- Closes the back of a rotary table's housing and forms the rear wall and inner guide of its air clamp.
- Datum: the housing's rear face, on the spindle axis. Forward is into the housing.
- Housing: 156 mm bore. An O-ring lies in a recess round its mouth, 161.4 mm across, and needs a flat face. The corners can be tapped 16 mm deep.
- Ring piston: 62 mm bore. It rests against this part 4 mm forward and moves 1 mm. Its inner O-ring sweeps from 5.8 to 10.8 mm forward.
- A 52 mm neck turns through at 50 rpm. A 52 x 72 x 8 mm shaft seal keeps coolant and chips out.
- Other turning parts: a 78 mm disc from 15 mm forward, an 85 mm body from 15 mm behind.
- Room from the axis: 85 mm up and down, 88 and 95 mm sideways.
- Load: 5 bar inside the O-ring, 8.4 kN rearward.
- 400 a year.

One part has to close the housing, guide the piston and hold the neck's seal. With its hub it is 27 mm deep, and nearly half of a solid slab would become chips, so I cast it in grey iron, machine it and paint it.

Spigot and hub are turned in one chucking, so they share an axis. The 155.92 mm spigot centres the plate in the housing and stands 4 mm in, where the piston rests. The 61.92 mm hub stays parallel to 11.5 mm, past the O-ring's 10.8 mm, then tapers so that the ring slides on uncut. It ends at 13 mm, 2 mm short of the turning disc.

The plate is 14 mm thick, which leaves 1 mm to the body behind. The seal sits in a 72 mm seat, 8.5 mm deep, bored from the rear. At 166 mm high, less a 1 mm rebate at each edge, the front face still covers the O-ring recess.

Four M8 corner screws take 8.4 / 4 = 2.1 kN each. Their heads are sunk flush, with 6 mm of iron beneath.

The model, in build123d:

```python
"""Rear plate."""

from collections import namedtuple
from build123d import *

CLEAR = {4: 4.5, 5: 5.5, 6: 6.6, 8: 9, 10: 11}  # ISO 273 clearance holes
COUNTERBORE = {5: 9.5, 8: 14, 10: 17.5}
RUN = 0.08
EDGE = 0.5
LeadIn = namedtuple("LeadIn", "d long")  # a step of a turned piece that tapers off to d, for a seal to pass
Ring = namedtuple("Ring", "bore od width")
Screws = namedtuple("Screws", "size length spots")


def corners(u, v):
    return [(u, v), (-u, v), (-u, -v), (u, -v)]


def length(steps):
    return sum(long for _, long in steps)


REAR_W, REAR_H, REAR_T, REBATE_W, REBATE_DEEP, REAR_EDGE, CORNER_R = 172, 166, 14, 4, 1, 1, 3
REAR_SCREWS, REAR_SINK = Screws(8, 20, corners(72, 71)), 8
CLAMP_BORE = 156
HUB_D = 62
HUB_X = 13
SPIGOT_X = 4
HUB_OUT = [(CLAMP_BORE - RUN, SPIGOT_X), (HUB_D - RUN, HUB_X - SPIGOT_X - 1.5), LeadIn(HUB_D - 1.5, 1.5)]
NECK_SEAL, NECK_HOLE = Ring(52, 72, 8), 53
BELOW = (Align.CENTER, Align.CENTER, Align.MAX)
FLIP = Rot(180, 0, 0)


def spread(place, screws):
    return [place * Pos(*spot) for spot in screws.spots]


def contour(steps, side=1, z=0):
    """The (radius, z) line of a stepped outside (side 1) or bore (side -1), with its edges broken."""
    points = []
    for before, step, after in zip([None, *steps], steps, [*steps[1:], None]):
        r, long = step[0] / 2, step[1]
        first, last = (r and long > 2 * EDGE and (not other or type(other) is tuple and side * (r - other[0] / 2) > EDGE) for other in (before, after))
        if type(step) is LeadIn:
            points += [(r, z if first else z + long)]
        else:
            points += [(r - side * EDGE, z), (r, z + EDGE)] if first else [(r, z)]
            points += [(r, z + long - EDGE), (r - side * EDGE, z + long)] if last else [(r, z + long)]
        z += long
    return points


def half_section(outside, inside=None, grooves=(), z=0):
    """The sketch that a turned piece is revolved from."""
    with BuildSketch(Plane.XZ) as section:
        Polygon(*contour(outside, 1, z), *contour(inside or [(0, length(outside))], -1, z)[::-1], align=None)
        for groove in grooves:
            with Locations(((groove.mouth + groove.root) / 4, groove.z + groove.width / 2)):
                Rectangle(abs(groove.mouth - groove.root) / 2, groove.width, mode=Mode.SUBTRACT)
    return section.sketch


with BuildPart() as plate:
    with Locations((0, 0, -REBATE_W)):
        Box(REAR_W, REAR_H, REAR_T - REBATE_W, align=BELOW)
    Box(REAR_W - 2 * REBATE_DEEP, REAR_H - 2 * REBATE_DEEP, REBATE_W, align=BELOW)
    fillet(plate.edges().filter_by(Axis.Z), CORNER_R)
    chamfer(plate.edges().group_by(Axis.Z)[0], REAR_EDGE)
    revolve(half_section([(HUB_OUT[0][0], SPIGOT_X + REBATE_W), *HUB_OUT[1:]], z=-REBATE_W), Axis.Z)
    with Locations(Pos(0, 0, -REAR_T) * FLIP):
        CounterBoreHole(NECK_HOLE / 2, NECK_SEAL.od / 2, NECK_SEAL.width + EDGE)
    chamfer(plate.edges(Select.LAST).filter_by(GeomType.CIRCLE).sort_by(Axis.Z)[0], REAR_EDGE)
    chamfer(plate.faces().sort_by(Axis.Z)[-1].inner_wires()[0].edges(), EDGE)
    with Locations(*spread(Pos(0, 0, -REAR_T) * FLIP, REAR_SCREWS)):
        CounterBoreHole(CLEAR[REAR_SCREWS.size] / 2, COUNTERBORE[REAR_SCREWS.size] / 2, REAR_SINK)

result = plate.part
```
